This upright of a ladder's sliding section guides a platform's roller and holds its height. u runs up from the ladder's hinge, y outward from the upright's inner face, x across from its middle.
- Roller: 53 mm diameter, y 8 to 30, rolling along u.
- A 12 mm lock pin enters along y at x 0. Highest position u 774.7, lowest 190.2, steps of 100 or less.
- A 12 mm latch pin enters along x from the +x side, at y 17.5, u 345 to 845 in steps of 100.
- M8 bolts: across x at y 15.5, u 151.7; along y at x 0, u 45.
- A 20 mm hinge spacer sits at u 0.
- One pin may bear 1,800 N along u.
- Damp air, sliding contact; 200 a year.

The roller needs a track on two sides, and the pins need walls in two directions. A channel gives both, so I fold one from 3 mm S235. It is 60 mm wide, leaving 54 inside for the 53 mm roller, and 30 deep, to cover the roller's full width. The roller starts 5 mm off the web and so clears the bends.

The lock range of 584.5 mm in steps of 100 or less takes six steps, so seven holes 97.4 mm apart. All pin holes are 13 mm, 1 mm over the pin, so that a sprung pin drops in while the platform moves. At 1,800 N a pin presses on the edge with 1,800 / (12 x 3) = 50 MPa.

The channel starts at u 10, above the spacer, and ends 33 mm above the top latch hole. It is zinc plated, as powder coat would wear off where things slide.

The model, in CadQuery:

```python
"""Far stile. A channel, open outward, in which the platform's roller runs."""

import math
import cadquery as cq


def sin(degrees):
    return math.sin(math.radians(degrees))


CLEAR = {3: 3.4, 4: 4.5, 5: 5.5, 6: 6.6, 8: 9, 10: 11, 12: 13}  # clearance holes
SHEET = 3
BOX_TOP = 296
ARM_L = 1530
ANGLE = 29.5
PILLOW_H = 33.3
PIVOT_Z = BOX_TOP + PILLOW_H
DECK_T = 4
FRAME_H = 50
FRAME_LOW = -DECK_T - FRAME_H
DECK_OVER = PILLOW_H - FRAME_LOW  # above the upper pivot
DECK_Z, LOWEST_DECK = PIVOT_Z + ARM_L * sin(ANGLE) + DECK_OVER, 570
LADDER_X = 884
LADDER_Z = 340
SPACER_D = 20
FLY, FLY_Y, FLY_OFF, FLY_U = (60, 30), 195.5, -10.5, (SPACER_D / 2, 878)  # the outer section
PAD_U = 45
LOCK_X = 798
LOCK_Z = -60
LOCK_STEPS = 7
LOCK_PIN = 12
ROLLER = (53, 22)
LATCH_U = 845
LATCH_Y = 213
LATCH_PITCH = 100
LATCH_STEPS = 6
BUFFER, BUFFER_Y = (24, 40), 15.5  # bolted across each outer stile: the lowered platform's rollers rest on it, and can't run out
PIN_PLAY = 1  # of the plungers in the stiles' holes
LOCK_U, LOWEST_U = (math.sqrt((LADDER_X - LOCK_X) ** 2 + (z + LOCK_Z - LADDER_Z) ** 2 - FLY_OFF ** 2) for z in (DECK_Z, LOWEST_DECK))  # the first and last hole
LOCK_PITCH, BUFFER_U = (LOCK_U - LOWEST_U) / (LOCK_STEPS - 1), LOWEST_U - (ROLLER[0] + BUFFER[0]) / 2


def bar(width, low, r):
    """Upright bar from y = low, its two edges there rounded."""
    return (
        cq.Workplane("XY", origin=(0, low, FLY_U[0]))
        .box(width, FLY[1], FLY_U[1] - FLY_U[0], centered=(True, False, False))
        .edges("|Z and <Y")
        .fillet(r)
    )


def circles(d, spots, plane):
    return cq.Workplane(plane).pushPoints(spots).circle(d / 2)


x = FLY[0] / 2
# the inner bend radius is one thickness
stile = bar(FLY[0], 0, 2 * SHEET).cut(bar(FLY[0] - 2 * SHEET, SHEET, SHEET))
stile = (
    stile
    .cut(circles(LOCK_PIN + PIN_PLAY, [(0, LOCK_U - k * LOCK_PITCH) for k in range(LOCK_STEPS)], "XZ").extrude(-SHEET))
    .cut(circles(LOCK_PIN + PIN_PLAY, [(LATCH_Y - FLY_Y, LATCH_U - k * LATCH_PITCH) for k in range(LATCH_STEPS)], "YZ").extrude(x))
    .cut(circles(CLEAR[8], [(BUFFER_Y, BUFFER_U)], "YZ").extrude(x, both=True))
    .cut(circles(CLEAR[8], [(0, PAD_U)], "XZ").extrude(-SHEET))
)

result = stile
```
